- In a pipette, a ring magnet makes the thumb force dip just before the first stop. This part carries the magnet, sets its distance, and holds the plunger rod's guide bush.
- It sits in a sliding acetal stop. Datum: the stop's underside. An M9 × 0.75 thread runs from 0 to 3.9 mm, then a bore of 10.6 mm.
- A steel washer on the rod lands on the stop's rim at 9 mm. The magnet's face stands about 1 mm below it, adjustable on the bench from below. The setting must stay.
- Magnet: 8 mm outside, 4 mm bore, 1.5 mm thick. Its pull stays under 3.3 N.
- Bush: PTFE, 5.4 mm outside, 3.5 mm bore, 4 mm long. The 3.45 mm rod slides in it.
- A rubber ring, 9 × 1 mm, is available as a brake.
- Below, a moving cap comes within 0.7 mm of the datum.
- Dry, indoors; 30,000 a year.

The magnet's pull changes steeply with distance, so its gap is set by a thread: 0.75 mm a turn. The holder is a hollow screw, moulded in PC-ABS. The magnet is glued in, and glue holds on PC-ABS but hardly on acetal.

- **Shank:** M9, 5.3 mm long. Its upper part stands clear of the stop's thread and leaves room for the rubber ring. Between the 9 mm shank and the 10.6 mm bore the 1 mm cord has 0.8 mm, so it is squeezed about 20% and brakes the thread.
- **Head:** 10.36 mm across, which turns freely in the bore. An 8.2 mm pocket, 1.5 mm deep, sets the magnet flush.
- **Bush room:** 4.2 mm long under the magnet. The magnet shuts the 4 mm bush in, so it needs no press fit that would narrow its bore.
- **Lower hole:** 4 mm at its narrowest, so only the bush touches the rod.
- **Slot:** 1.2 mm wide and 0.8 mm deep across the lower end, for a blade.

The part in OpenSCAD (millimetres):

```openscad
// Magnet holder. The bush lies loose in it, shut in by the magnet.

$fn = 96;
eps = 0.01;

GATE_FLAT = 0.4;  // keeps a gate's stub inside a flange's circle
STOP_BORE = 10.6;
HOLDER_D = 9;
HOLDER_H = 8;
HOLDER_SHANK = 5.3;
SLOT_W = 1.2;
SLOT_H = 0.8;
MAGNET_D = 8;
MAGNET_BORE = 4;
MAGNET_T = 1.5;
BUSH_D = 5.4;
BUSH_Z = 2.3;

head = STOP_BORE / 2 - 0.12;
seat = HOLDER_H - MAGNET_T;
pocket = MAGNET_D / 2 + 0.1;
bore = BUSH_D / 2 + 0.07;

module holder() {
    difference() {
        rotate_extrude()
            polygon([
                [MAGNET_BORE / 2 + 0.4, 0],
                [HOLDER_D / 2, 0],
                [HOLDER_D / 2, HOLDER_SHANK],
                [head, HOLDER_SHANK],
                [head, HOLDER_H],
                [pocket, HOLDER_H],
                [pocket, seat],
                [bore + 0.05, seat],
                [bore, BUSH_Z],
                [MAGNET_BORE / 2, BUSH_Z]
            ]);

        // slot for setting the magnet's gap
        translate([-(HOLDER_D + 1) / 2, -SLOT_W / 2, -eps])
            cube([HOLDER_D + 1, SLOT_W, SLOT_H + eps]);

        // flat for the gate
        translate([head - GATE_FLAT, -head, -eps])
            cube([GATE_FLAT + 1, 2 * head, HOLDER_H + 2 * eps]);
    }
}

holder();
```
